In a robot's wrist, a short shaft carries a small belt pulley and turns the wave generator of the bend axis. It is reached from the pulley's side only.

Heights are from the inner face of the locating bearing, positive toward the pulley.
- Wave generator: hub top at −2.5; its socket, 8 mm across with a flat 3.5 mm from the axis, ends at −7. An M3 thread goes on below the socket.
- Bearings: 8 × 16 × 4 from 0 to 4, then, after a 1 mm spacer, 8 × 16 × 5 from 5 to 10. A 0.5 mm shim follows.
- Pulley: from 10.5 to 18. Its 8 mm bore has a flat 3.5 mm from the axis and ends at 16 in a web, countersunk for an M3 screw.

The first bearing sets the wave generator's depth. Peak torque is 0.37 N m in both directions, at up to 5600 rpm, with grease at the inner end. We need 300 a year, and each must come apart for service.

Since only the pulley's side can be reached, one long screw does all the clamping. The shaft is drilled through at 3.4 mm, and an M3 screw runs from the pulley's web to the thread in the wave generator. It goes in with medium threadlocker, which keeps it from working loose, seals the thread against the grease and lets go for service.

It pulls everything against a 10 mm collar, which fills the 2.5 mm between hub and first bearing. The collar's lower face seats on the hub and its upper face on the bearing, so that the bearing fixes the wave generator's depth. The collar's edges are broken by 0.1 mm at most, which leaves faces 9.8 mm across. Chamfers of 0.5 mm, like those on the shaft's ends, would cut both faces down to 9 mm, and the bearing's own bore chamfer, which may be up to 0.5 mm, could take away the rest of the seat. With the small break, at least 0.4 mm of it is left all round. The shaft ends 0.2 mm short at both ends, so neither socket bottoms first.

Both ends have a flat 3.5 mm from the axis and carry the torque without keys. In an 8 mm section with a 3.4 mm hole, 0.37 N m makes about 4 MPa, so the hole costs nothing.

The journals are 7.98 mm: parts slide on and off by hand. The shaft is 22.6 mm long, turned from heat-treated 42CrMo4, with the flats milled.

The model, in build123d:

```python
"""Wrist input shaft. z points toward the pulley; the inner face of the locating bearing lies at z = 24.5."""

from types import SimpleNamespace as Sizes
from build123d import *

CAST_FILLET = 4
SEAM = 1  # between links that turn on each other
LEAD_IN = 0.5  # on seats and spigots
FIT = 0.02  # off the diameter of a spigot that slides in, and the play of a bonded seat
SHIM_THICK = 0.5  # nominal; each shim is chosen to take up the end play
PITCH = {2.5: 0.45, 3: 0.5, 4: 0.7, 5: 0.8, 6: 1.0, 8: 1.25}
TAP_DRILL = {2.5: 2.05, 3: 2.5, 4: 3.3, 5: 4.2, 6: 5.0, 8: 6.8}
CLEAR = {2.5: 2.9, 3: 3.4, 4: 4.5, 5: 5.5, 6: 6.6, 8: 9.0}
COUNTERBORE = {2.5: 5, 3: 6.2, 4: 8, 5: 9.5, 6: 11, 8: 14}
SUNK_HEAD = 2.24  # ISO 10642, times the thread
J5_SET = Sizes(od=60, flange=5, pcd=54, n=6, m=3, turn=30, cup=43, out_z=12.5, boss=30, bore=14, out_pcd=24.5, out_n=10, out_m=3, thread=6, hub=12, hub_low=0, hub_top=10, floor=5.5, ratio=100,
               pins=Sizes(d=3, long=8, sunk=4.5, pcd=24.5, turn=0))  # its two pins stand in the ring of screws
SHAFT_FLAT = 0.5
WRIST_BELT = Sizes(pitch=3, teeth=20, width=6, land=0.38, back=0.8, rim=22, flange=0.5, long=7.5, end=2)  # HTD 3M
WRIST_SHAFT = 8
END_SCREW = 3
END_GAP = 0.2
COLLAR_BREAK = 0.1  # at most, on the collar's edges: a full lead-in could leave the bearing no seat
J5_BEARING = (50, 62, 6)
SHIM = (8, 10, SHIM_THICK)
J5_CONTACT = 30.5
WRIST_PULLEY_Z = 35
UP, DOWN = (Align.CENTER, Align.CENTER, Align.MIN), (Align.CENTER, Align.CENTER, Align.MAX)
FAR = 300  # beyond any piece


def above(z):
    return Plane.XY.offset(z)


def block(x=(-FAR, FAR), y=(-FAR, FAR), z=(-FAR, 2 * FAR)):
    return Solid.make_box(*(abs(b - a) for a, b in (x, y, z)), Plane((min(x), min(y), min(z))))


def turned(profile, soft=()):
    """A body of revolution about z, from the corners (radius, z) of its section; those whose numbers are in soft get a casting's fillet."""
    with BuildPart() as body:
        with BuildSketch(Plane.XZ) as half:
            with BuildLine():
                Polyline(*profile, close=True)
            make_face()
            for k in soft:
                fillet(half.vertices().sort_by_distance(profile[k])[0], CAST_FILLET)
        revolve(axis=Axis.Z)
    return body.part


def remove(*bodies):
    add(list(bodies), mode=Mode.SUBTRACT)


def drilled(name, face, points, m, depth, sink=0, over=0):
    """Clearance holes for screws of size m, counterbored sink deep; over: metal that stands above the face."""
    return Sizes(kind="drill", name=name, face=face, points=points, m=m, d=CLEAR.get(m, m), depth=depth, sink=sink, over=over)


def pilot_depth(hole):
    """How deep the full diameter of the drill goes under a blind thread or reamed hole."""
    return hole.depth + (2 * PITCH[hole.d] if hole.kind == "tap" else 1)


def cut(*holes):
    """Cuts hole features into the piece that is being built."""
    for hole in holes:
        r = hole.d / 2
        with Locations(*(hole.face.location * Pos(point) for point in hole.points)):
            if hole.kind == "drill" and hole.sink + hole.over:
                with Locations((0, 0, hole.over)):
                    Cylinder(COUNTERBORE[hole.m] / 2, hole.sink + hole.over, align=DOWN, mode=Mode.SUBTRACT)
            Cylinder(r, hole.depth, align=DOWN, mode=Mode.SUBTRACT)
            if hole.kind == "mark":
                Cylinder(r, SEAM, align=UP, mode=Mode.SUBTRACT)
            if hole.kind == "sink":
                Cone(r, SUNK_HEAD * hole.m / 2, SUNK_HEAD * hole.m / 2 - r, align=DOWN, mode=Mode.SUBTRACT)
            if hole.kind == "tap" and hole.mouth:
                Cone(r, hole.mouth / 2, hole.mouth / 2 - r, align=DOWN, mode=Mode.SUBTRACT)
            if hole.kind == "bore" and hole.seat:
                Cone(r, r + LEAD_IN, LEAD_IN, align=DOWN, mode=Mode.SUBTRACT)
            if hole.kind in ("tap", "ream") and not hole.through:
                Cylinder(TAP_DRILL[hole.d] / 2 if hole.kind == "tap" else r - 2 * FIT, pilot_depth(hole), align=DOWN, mode=Mode.SUBTRACT)


J5_BEARING_Z = J5_CONTACT - J5_BEARING[2]
J5_SEAT = J5_BEARING_Z - J5_SET.out_z


def stepped(*steps, start, inside=False):
    """One side of a section from its steps (diameter, up to z), with a lead-in on each corner that stands out."""
    way, points, low = -1 if inside else 1, [], start
    for k, (d, high) in enumerate(steps):
        before, after = (steps[j][0] if 0 <= j < len(steps) else None for j in (k - 1, k + 1))
        lead = min(LEAD_IN, (high - low) / 4)
        points += [(d / 2 - way * lead, low), (d / 2, low + lead)] if before is None or way * (d - before) > 4 * lead else [(d / 2, low)]
        points += [(d / 2, high - lead), (d / 2 - way * lead, high)] if after is None or way * (d - after) > 4 * lead else [(d / 2, high)]
        low = high
    return points


def section(start, outside, bore=()):
    """A turned section from the steps of its outside and its bore; a blind bore begins with a step of diameter 0."""
    top = outside[-1][1]
    if not bore:
        inner = [(0, start), (0, top)]
    elif bore[0][0] == 0:
        inner = [(0, start), (0, bore[0][1]), (bore[1][0] / 2, bore[0][1]), *stepped(*bore[1:], start=bore[0][1], inside=True)[2:]]
    else:
        inner = stepped(*bore, start=start, inside=True)
    return Sizes(outside=stepped(*outside, start=start), inside=inner, low=start, high=top)


def lathe_piece(shape, *holes, flats=()):
    """flats: (distance from the axis, from z, to z), all on the +x side."""
    with BuildPart() as piece:
        add(turned([*shape.outside, *shape.inside[::-1]]))
        for x, z0, z1 in flats:
            remove(block((x, FAR), z=(z0, z1)))
        cut(*holes)
    return piece.part


WRIST_PULLEY_TOP = WRIST_PULLEY_Z + WRIST_BELT.long
SHAFT_TOP = WRIST_PULLEY_TOP - WRIST_BELT.end - END_GAP
WRIST_FLAT = WRIST_SHAFT / 2 - SHAFT_FLAT
PULLEY_FLAT = (WRIST_FLAT, WRIST_PULLEY_Z - END_GAP, SHAFT_TOP)
STUB_SECTION = section(J5_SEAT + J5_SET.floor + END_GAP, [(WRIST_SHAFT - FIT, J5_SEAT + J5_SET.hub_top), (SHIM[1], J5_BEARING_Z), (WRIST_SHAFT - FIT, SHAFT_TOP)])
COLLAR_R, COLLAR_LOW = SHIM[1] / 2, J5_SEAT + J5_SET.hub_top
STUB_SECTION.outside[3:7] = [  # the collar's four corners, in place of its lead-ins
    (COLLAR_R - COLLAR_BREAK, COLLAR_LOW), (COLLAR_R, COLLAR_LOW + COLLAR_BREAK), (COLLAR_R, J5_BEARING_Z - COLLAR_BREAK), (COLLAR_R - COLLAR_BREAK, J5_BEARING_Z)]
STUB_FLATS = [(WRIST_FLAT, STUB_SECTION.low, J5_SEAT + J5_SET.hub_top), PULLEY_FLAT]
STUB_HOLES = [drilled("draw screw", above(SHAFT_TOP), [(0, 0)], END_SCREW, SHAFT_TOP - STUB_SECTION.low)]

result = lathe_piece(STUB_SECTION, *STUB_HOLES, flats=STUB_FLATS)
```
